The upper back of a humanoid needs a cover that leaves the hoist and the emergency stop within reach. Datum: midway between the two M3 threads in the frame's rear edge, on the face they open in; x left, y back, z up.

- Frame: M3 threads in that edge at x ±90. Between x ±76 the edge stands out to y 12.
- Neighbouring covers end at z −34 below and at y −93 in front, over the shoulders. The arms leave through ovals 152 × 204 mm, centred at y −99, z 39; the neck deck fills the neckline, which is x ±58 at z 96 and widens to ±76 at z 156.
- Two lifting eyes at x ±98, y −35, seated at z 96: collar 20 mm, ring 36 mm. Hooks come from above or behind.
- Stop button at x 0, z 78: 16 mm thread, 30 mm head, panel face at y 19, panel up to 3 mm thick.
- Electronics inside give off heat.
- Outside, keep within x ±165 and y 45.
- 30 a year, no moulds, painted.

A double-curved skin with deep pockets, thirty times a year and without a mould, is work for powder printing. The cover is PA12 with a 2.5 mm wall, painted.

Each lifting eye stands in a well 40 mm wide that runs out through the back, so a hook can come in from behind as well as from above. The well's floor has a 22 mm hole round the 20 mm collar. The cover therefore never carries the hoist's load, and the collars still steady its upper end.

Two hollow posts reach in to the frame's edge. Their screws seat on a 3 mm floor at the bottom of a 6.2 mm bore, out of sight.

The stop button sits in a round recess with a 16.4 mm hole. The material behind is cut back to 2.5 mm, so its nut can clamp. The back slopes away here: in the skin alone, the face at y 19 would run out about 8 mm above the button's middle, and the panel would thin to some 0.1 mm at the upper edge of the nut's 26 mm recess. A 33 mm disc from y 14 to y 19 therefore fills the skin out round the button, and the panel is 2.5 mm thick all round. The disc stands some 4 mm proud at its top. Eight slots, 4 mm wide, let warm air out beside the spine.

The model, in build123d:

```python
"""Back cover, drawn in the robot's frame: the brief's datum lies at (0, 85, 1294)."""

import math
from bisect import bisect
from functools import cache
from itertools import accumulate
from build123d import *

CLEAR = {2: 2.4, 2.5: 2.9, 3: 3.4, 4: 4.5, 5: 5.5, 6: 6.6, 8: 9}  # ISO 273
WALL, SEAM = 2.5, 0.4  # printed covers
POST = 10
POST_BORE = 6.2
POST_FLOOR = 3
SIDE_X, FRAME, SIDE_FRONT, SIDE_BACK = 60, 8, -55, 85
SHELF_Z = 1290
CHEST_PLATE = 3
DOOR_SCREWS = (1080, 1245)
VEST_POSTS, CHEST_POSTS = ((0, 1083), (42, 1235), (-42, 1235)), ((34, 1355), (-34, 1355))
FLANK_POSTS = ((9, 1123), (48, 1050))
BACK_POSTS = ((90, SHELF_Z + FRAME / 2), (-90, SHELF_Z + FRAME / 2))
EYES, EYE_SEAT, EYE_WELL, EYE = ((98, 50), (-98, 50)), 1390, 40, (20, 36, 13)  # DIN 580 M8 eyes (collar, ring, shank), sunk behind the shoulders and clear of the turning head
CAMERA_Z = 1299
STOP_Y, STOP_Z = 104, 1372
TRUNK_SKIN = ((930, -104, 104, -80, 112, 2.7, 2.4), (965, -120, 120, -89, 126, 2.9, 2.5), (1000, -121, 121, -89, 126, 2.9, 2.6), (1050, -114, 114, -88, 116, 2.8, 2.5),
              (1130, -120, 120, -98, 114, 2.8, 2.6), (1210, -138, 138, -116, 117, 3.1, 2.7), (1290, -150, 150, -130, 118, 3.7, 2.8), (1345, -148, 148, -122, 114, 3.9, 2.8),
              (1400, -141, 141, -100, 94, 3.6, 2.8), (1440, -126, 126, -70, 56, 3.2, 2.8), (1461, -110, 110, -44, 20, 3, 3), (1466, -100, 100, -28, 2, 3, 3))
RIM = ((-130, 936), (150, 1004))
NECKLINE = ((58, 1390, 14), (76, 1450, 30), (80, 1480))
ARMHOLE_AT, ARMHOLE = (-14, 1333), (76, 102)
BACK_SEAM_Y = -8
BACK_SEAM_Z = 1260
STRAP_STEP = (17, 20)
XY = Plane.XY  # sketch (x, y), depth z
YZ = Plane.YZ  # sketch (y, z), depth x
XZ = Plane.XZ  # sketch (x, z), depth -y


def both(*points):
    """The points on both sides."""
    return [(s * p[0], *p[1:]) for p in points for s in (1, -1)]


def symmetric(*half):
    """A closed run of corners from its right half."""
    return [*half, *((-p[0], *p[1:]) for p in reversed(half) if p[0])]


def disc(d, at=(0, 0)):
    return Face(Wire.make_circle(d / 2, Plane((*at, 0))))


def outline(*corners):
    """A polygon whose corners (u, v, radius) are rounded."""
    points, runs = [Vector(c[0], c[1]) for c in corners], []
    for k, corner in enumerate(corners):
        p, r = points[k], corner[2] if len(corner) > 2 else 0
        a, b = (points[k - 1] - p).normalized(), (points[(k + 1) % len(points)] - p).normalized()
        half = math.radians(a.get_angle(b)) / 2
        runs.append([p + a * (r / math.tan(half)), p + (a + b).normalized() * (r / math.sin(half) - r), p + b * (r / math.tan(half))] if r else [p])
    edges = []
    for run, following in zip(runs, runs[1:] + runs[:1]):
        if len(run) > 1:
            edges.append(Edge.make_three_point_arc(*run))
        if (following[0] - run[-1]).length > 1e-6:
            edges.append(Edge.make_line(run[-1], following[0]))
    return Face(Wire(edges))


def rect(u0, u1, v0, v1, r=0):
    return outline((u0, v0, r), (u1, v0, r), (u1, v1, r), (u0, v1, r))


def belt(*wheels):
    """The outline of a belt round circles (u, v, radius), counter-clockwise; a negative radius is a hollow."""
    spans = []
    for a, b in zip(wheels, wheels[1:] + wheels[:1]):
        way = Vector(b[0] - a[0], b[1] - a[1])
        out = way.normalized().rotate(Axis.Z, -math.degrees(math.acos((a[2] - b[2]) / way.length)))
        spans.append((Vector(a[:2]) + out * a[2], Vector(b[:2]) + out * b[2], out))
    edges = []
    for before, span, wheel in zip(spans[-1:] + spans, spans, wheels):
        if wheel[2] and (span[0] - before[1]).length > 1e-6:
            edges.append(Edge.make_tangent_arc(before[1], before[1] - before[0], span[0]))
        edges.append(Edge.make_line(span[0], span[1]))
    return Face(Wire(edges))


def slot(a, b, width):
    return belt((*a, width / 2), (*b, width / 2))


def prism(plane, start, end, sketch):
    return Solid.extrude(plane.offset(start) * sketch, plane.z_dir * (end - start))


def pocket(plane, start, end, *sketches):
    add([prism(plane, start, end, s) for s in sketches], mode=Mode.SUBTRACT)


def keep(plane, start, end, sketch):
    add(prism(plane, start, end, sketch), mode=Mode.INTERSECT)


def turned(*corners):
    """The solid of a half section (diameter, z, chamfer) about z."""
    points, run = [Vector(c[0] / 2, 0, c[1]) for c in corners], []
    for k, corner in enumerate(corners):
        p, c = points[k], corner[2] if len(corner) > 2 else 0
        run += [p + (q - p).normalized() * c for q in (points[k - 1], points[(k + 1) % len(points)])] if c else [p]
    return Solid.revolve(Face(Wire.make_polygon(run)), 360, Axis.Z)


def holes(plane, start, end, d, points=((0, 0),), lead=0, head=None):
    """Holes from one depth to another. lead: a chamfer at the mouth; head: a counterbore (diameter, depth)."""
    way = math.copysign(1, end - start)
    mouth = [(head[0], start), (head[0], start + way * head[1]), (d, start + way * head[1])] if head else [(d + 2 * lead, start), (d, start + way * lead)] if lead else [(d, start)]
    tool = turned((0, start), *mouth, (d, end), (0, end))
    add([plane.location * Pos(*p) * tool for p in points], mode=Mode.SUBTRACT)


def section(z, x0, x1, y0, y1, front, back):
    """The outline at height z. front, back: how full each half is; 2 is an ellipse, 6 nearly square."""
    x, y, half, edges = (x0 + x1) / 2, (y0 + y1) / 2, (x1 - x0) / 2, []
    for deep, power in ((y0 - y, front), (y1 - y, back)):
        turns = [k * math.pi / 200 for k in range(201)]
        rise = [math.sin(t) ** (2 / power) if 0 < k < 200 else 0 for k, t in enumerate(turns)]
        fine = [(x + half * math.copysign(abs(math.cos(t)) ** (2 / power), math.cos(t)), y + deep * r) for t, r in zip(turns, rise)]
        run = [0, *accumulate(math.dist(a, b) for a, b in zip(fine, fine[1:]))]
        spots = [(bisect(run, s := run[-1] * k / 12) - 1, s) for k in range(1, 12)]
        points = [fine[0], *([a + (b - a) * (s - run[i]) / (run[i + 1] - run[i]) for a, b in zip(fine[i], fine[i + 1])] for i, s in spots), fine[-1]]
        ways = [Vector(0, math.copysign(run[-1] / 12, way * deep), 0) for way in (1, -1)]
        edges.append(Edge.make_spline([Vector(*p, z) for p in points], ways, parameters=list(range(13)), scale=False))
    return Wire(edges)


def rounded(row, depth, how):
    """Rows that close an end over depth: a "dome", a "barrel" about x, or "flat" with an edge of that radius."""
    z, x0, x1, y0, y1, *full = row
    x, y, out = (x0 + x1) / 2, (y0 + y1) / 2, []
    for f in (0.12, 0.2, 0.3, 0.4, 0.5, 0.6, 0.7, 0.8, 0.87, 0.93, 0.97, 0.99, 1):
        fx, fy = {"dome": (f, f), "barrel": (1, f), "flat": (1, 1)}[how]
        edge = abs(depth) * (1 - f) * (how == "flat")
        out.append((z + depth * (1 - math.sqrt(1 - f * f)), x + (x0 - x) * fx + edge, x + (x1 - x) * fx - edge, y + (y0 - y) * fy + edge, y + (y1 - y) * fy - edge, *full))
    return out


def even(rows):
    """Rows at even steps, on curves that pass through the given ones without overshooting."""
    steps = [math.hypot(b[0] - a[0], max(abs(v - u) for u, v in zip(a[1:5], b[1:5]))) for a, b in zip(rows, rows[1:])]
    rates = [[(v - u) / h for u, v in zip(a, b)] for a, b, h in zip(rows, rows[1:], steps)]
    slopes = [rates[0], *([2 * p * q / (p + q) if p * q > 0 else 0 for p, q in zip(a, b)] for a, b in zip(rates, rates[1:])), rates[-1]]
    out, count = [], min(max(round(sum(steps) / 18), 14), 32)
    for i in range(count):
        s, k = i * sum(steps) / (count - 1), 0
        while k < len(steps) - 1 and s > steps[k]:
            s, k = s - steps[k], k + 1
        t, h = s / steps[k], steps[k]
        out.append([(1 + 2 * t) * (1 - t) ** 2 * a + t * (1 - t) ** 2 * h * p + t * t * (3 - 2 * t) * b + t * t * (t - 1) * h * q for a, b, p, q in zip(rows[k], rows[k + 1], slopes[k], slopes[k + 1])])
    return out


@cache
def body(rows, wall=0, bottom=None, top=None):
    """A smooth solid through rising rows (z, x0, x1, y0, y1, fullness), set in by wall. An end is (depth, shape), or open."""
    rows = [(*r[:5], r[5], r[-1]) for r in rows]
    near = [(rows[max(k - 1, 0)], rows[min(k + 1, len(rows) - 1)]) for k in range(len(rows))]
    rows = [(r[0], *(r[i] + wall * math.hypot(1, (b[i] - a[i]) / (b[0] - a[0])) * (1 if i % 2 else -1) for i in range(1, 5)), *r[5:]) for r, (a, b) in zip(rows, near)]
    for way, how in ((1, bottom), (-1, top)):
        first, *rest = rows[::way]
        first = (first[0] + way * (wall if how else -0.4 * wall), *first[1:])
        rows = ((rounded(first, way * max(how[0] - wall, 1), how[1]) if how else [first]) + rest)[::way]
    return Solid.make_loft([section(*r) for r in even(rows)])


def columns(plane, start, end, points, d=POST):
    return [prism(plane, start, end, disc(d, p)) for p in points]


def shell(rows, posts=(), **ends):
    """The hollow skin, with posts standing in its room."""
    room = body(rows, WALL, **ends)
    add(body(rows, **ends))
    add(room.cut(*posts) if posts else room, mode=Mode.SUBTRACT)


def post_holes(plane, foot, way, points):
    """Counterbored screw holes in posts that stand on depth foot and rise toward way."""
    holes(plane, foot + way * 200, foot, CLEAR[3], points, head=(POST_BORE, 200 - POST_FLOOR))


SIDE_MIDDLE = SIDE_X + FRAME / 2


def above(line, lift=0):
    (y0, z0), (y1, z1) = line
    return outline((y0 - 20, z0 + lift), (y1 + 20, z1 + lift), (y1 + 20, 1600), (y0 - 20, 1600))


def armhole(grow=0):
    return Pos(*ARMHOLE_AT) * Face(Wire([Edge.make_ellipse(ARMHOLE[0] + grow, ARMHOLE[1] + grow)]))


def neckline(grow=0):
    return outline(*symmetric(*((x + grow, z - grow * (k == 0), *r) for k, (x, z, *r) in enumerate(NECKLINE))))


@cache
def trunk_shell():
    plate, side = CHEST_PLATE - SIDE_FRONT, SIDE_X + FRAME
    posts = columns(XZ, plate, 150, VEST_POSTS + CHEST_POSTS, 9) + columns(YZ, side, 170, FLANK_POSTS) + columns(YZ, -side, -170, FLANK_POSTS)
    posts += columns(XZ, -SIDE_BACK, -150, [*BACK_POSTS, *both(*((SIDE_MIDDLE, z) for z in DOOR_SCREWS))]) + [prism(XZ, 2.5 - STOP_Y, -150, disc(34, (0, STOP_Z)))]
    with BuildPart() as piece:
        shell(TRUNK_SKIN, posts, top=(2, "flat"))
        keep(YZ, -200, 200, above(RIM))
        for s in (1, -1):
            pocket(YZ, s * 100, s * 200, armhole())
            step = (armhole(STRAP_STEP[1]) - armhole(STRAP_STEP[0])) & rect(-150, 150, 1385, 1500)
            add(prism(YZ, s * 90, s * 200, step.face()) - body(TRUNK_SKIN, 0.8), mode=Mode.SUBTRACT)
        pocket(XZ, 150, -150, neckline())
        pocket(XZ, 100, 150, slot((-24, CAMERA_Z), (24, CAMERA_Z), 21))
    return piece.part


with BuildPart() as piece:
    add(trunk_shell())
    keep(XZ, -SEAM / 2 - BACK_SEAM_Y, -200, rect(-200, 200, BACK_SEAM_Z + SEAM / 2, 1600))
    for x, y in EYES:  # wells for the lifting eyes, open to the back for the hooks
        add(prism(XY, EYE_SEAT + 0.5, 1480, slot((x, y), (x, 150), EYE_WELL + 2 * WALL)) & body(TRUNK_SKIN, WALL / 2))
        pocket(XY, EYE_SEAT + 0.5 + WALL, 1480, slot((x, y), (x, 150), EYE_WELL))
    holes(XY, EYE_SEAT, EYE_SEAT + 2 * WALL, EYE[0] + 2, EYES)
    add(prism(XZ, 2 * WALL - STOP_Y, -STOP_Y, disc(33, (0, STOP_Z))))  # fills out the stop button's panel, where the back slopes away
    pocket(XZ, -STOP_Y, -150, disc(31, (0, STOP_Z)))
    holes(XZ, 10 - STOP_Y, -STOP_Y, 16.4, [(0, STOP_Z)], head=(26, 10 - WALL))
    pocket(XZ, -90, -150, *(slot((s * 34, z), (s * 70, z), 4) for s in (1, -1) for z in range(1325, 1356, 10)))
    post_holes(XZ, -SIDE_BACK, -1, BACK_POSTS)

result = piece.part
```
